A boat's camera looks out through a hole in the front wall of a sealed box. One piece must hold the camera and keep the window tight to IP65. One is needed a year.

Datum: the wall's inner face, at the centre of its 16 mm hole.
- Two M3 studs, 10 long, stand 25 to each side. Each has a weld flange 4.5 across and 0.8 high.
- The window is a clear disc, 26 across and 3 thick. It seals on an O-ring of 20 bore and 3 cord, to be squeezed to 2.25.
- The camera board is 32 square, with holes for 2.2 mm tapping screws at 28 × 28. Its lens is 14 across, stands 15.75 forward of the board, and must not touch the window.

The O-ring's squeeze sets the depths. A pocket 26.4 across and 5.25 deep takes the 2.25 ring and the 3 mm window, so tightening the holder against the wall squeezes the cord by a nominal 25%. Powder printing holds that depth only to about 0.3 mm, which could mean 15 to 35%. Check the pocket with a caliper before fitting: 5.1 to 5.4 deep keeps the squeeze between 30 and 20%.

Behind the pocket a 19 mm bore clears the lens. The body is 22 deep in all: 5.25, then 1 mm of air, then 15.75 of lens.

Two ears, 5 thick, slip over the studs. Shallow counterbores clear the weld flanges, so the holder sits flat on the wall, and the studs keep enough length for lock nuts. The camera screws bite into four 1.7 holes, 8 deep, in the 36 mm square back.

A stepped bore, and holes from both faces, for a single piece suit nylon powder printing in PA12.

The model, in CadQuery:

```python
"""Camera holder. Presses the window on its O-ring against the front wall, at z = 0, and carries the camera."""

import cadquery as cq

CLEAR = {2.5: 2.9, 3: 3.4, 4: 4.5, 5: 5.5, 6: 6.6}  # clearance holes
LEAD = 0.5  # lead-in chamfer
WINDOW_D, WINDOW_T, WINDOW_SEAL, HOLDER_T, HOLDER_EAR, HOLDER_PITCH, CAMERA_PITCH = 26, 3, 2.25, 22, 5, 50, 28  # a 3 mm O-ring, squeezed
STUD_FLANGE_D = 4.5
STUD_FLANGE = 0.8


def half_section(*points):
    """A profile of (radius, z) corners, to revolve about z."""
    return cq.Workplane("XZ").polyline(points).close()


pocket, bore, seat = WINDOW_D / 2 + 0.2, 9.5, WINDOW_SEAL + WINDOW_T
holder = (
    cq.Workplane("XY")
    .rect(CAMERA_PITCH + 8, CAMERA_PITCH + 8)
    .extrude(HOLDER_T)
    .edges("|Z")
    .fillet(4)
)
ears = cq.Workplane("XY").slot2D(HOLDER_PITCH + 14, 14).extrude(HOLDER_EAR)
opening = half_section(
    (0, 0), (pocket + LEAD, 0), (pocket, LEAD), (pocket, seat), (bore, seat), (bore, HOLDER_T), (0, HOLDER_T)
).revolve(360, (0, 0), (0, 1))
holder = (
    holder.union(ears)
    .cut(opening)
    .faces("<Z")
    .workplane(origin=(0, 0, 0))
    .rarray(HOLDER_PITCH, 1, 2, 1)
    .cboreHole(CLEAR[3], STUD_FLANGE_D + 1, STUD_FLANGE + 0.4)
    .faces(">Z")
    .workplane(origin=(0, 0, 0))
    .rarray(CAMERA_PITCH, CAMERA_PITCH, 2, 2)
    .hole(1.7, 8)
)

result = holder
```
